Inside a sealed diode, current must pass from a round lead to the top of the soldered chip stack without the lead pushing on the chip.

Heights start at the solder on the stack's top disc, which is 7.5 mm across. The lead stands on the same axis. Its head, 4 mm across, rests at 2.8 mm and has a 1.5 mm spigot below for centring; this joint is brazed. Heat moves the lead up and down by an estimated 0.007 mm, and closing the case may push it sideways.

The part carries 133 A rms, and 1,700 A for one 10 ms half sine. The surrounding cap has a 13.2 mm bore at the opposite pole, so keep at least 1 mm away from it. The gas is dry nitrogen, up to 180 °C. Quantity: 200,000 a year.

A solid post would turn 0.007 mm into hundreds of newtons on the solder. A soft strip, folded back and forth, gives instead. I estimate 2 kN/mm, so 14 N, still to be tested.

The strip is OFHC copper, 7 × 0.4 mm, folded twice on each side of the lead. Two equal sides keep the force on the axis and share the current: 133/5.6 = 24 A/mm². Each fold has an inside radius of 0.4 mm, one thickness, which soft copper takes without cracking. Three layers and two 0.8 mm gaps make the 2.8 mm height.

The feet turn outward and are rounded to the 7.5 mm disc, giving about 28 mm² of solder. A 1.6 mm hole takes the spigot. The widest corners stay 1.5 mm from the cap. The flat blank is pierced and cut in one stroke, then folded over mandrels, and stays bare for brazing.

The part in OpenSCAD (millimetres):

```openscad
// Strap. Soft copper, folded twice on each side of the lead. The folds give, so that a lead moved by heat or by closing the case spares the die.

$fn = 96;

UPPER_DISC_D = 7.5;
STRAP_W = 7;
STRAP_T = 0.4;
FOLD_R = 0.4;
OUTER_FOLD_X = 2.9;  // centres of the folds
INNER_FOLD_X = 1.1;
SPIGOT_HOLE = 1.6;
STRAP_H = 3 * STRAP_T + 4 * FOLD_R;

foot = STRAP_T / 2;
fold = 2 * FOLD_R + STRAP_T;
eps = 0.01;

function arc(x, z, r, from, to) =
    let (n = $fn / 2)
    [for (i = [0 : n]) let (a = from + (to - from) * i / n) [x + r * cos(a), z + r * sin(a)]];

module half_profile() {
    outer_z = foot + 1.5 * fold;
    inner_z = foot + fold / 2;
    polygon(concat(
        [[-eps, STRAP_H]],
        arc(OUTER_FOLD_X, outer_z, FOLD_R + STRAP_T, 90, -90),
        arc(INNER_FOLD_X, inner_z, FOLD_R, 90, 270),
        [[UPPER_DISC_D / 2 + eps, STRAP_T], [UPPER_DISC_D / 2 + eps, 0]],
        arc(INNER_FOLD_X, inner_z, FOLD_R + STRAP_T, 270, 90),
        arc(OUTER_FOLD_X, outer_z, FOLD_R, -90, 90),
        [[-eps, STRAP_H - STRAP_T]]
    ));
}

module strap() {
    difference() {
        rotate([90, 0, 0])
            linear_extrude(STRAP_W, center = true) {
                half_profile();
                mirror([1, 0]) half_profile();
            }

        // the feet are rounded to the upper disc
        translate([0, 0, -eps])
            linear_extrude(STRAP_T + 2 * eps)
                difference() {
                    circle(UPPER_DISC_D);
                    circle(UPPER_DISC_D / 2);
                }

        translate([0, 0, STRAP_H - STRAP_T - eps])
            cylinder(h = STRAP_T + 2 * eps, r = SPIGOT_HOLE / 2);
    }
}

strap();
```
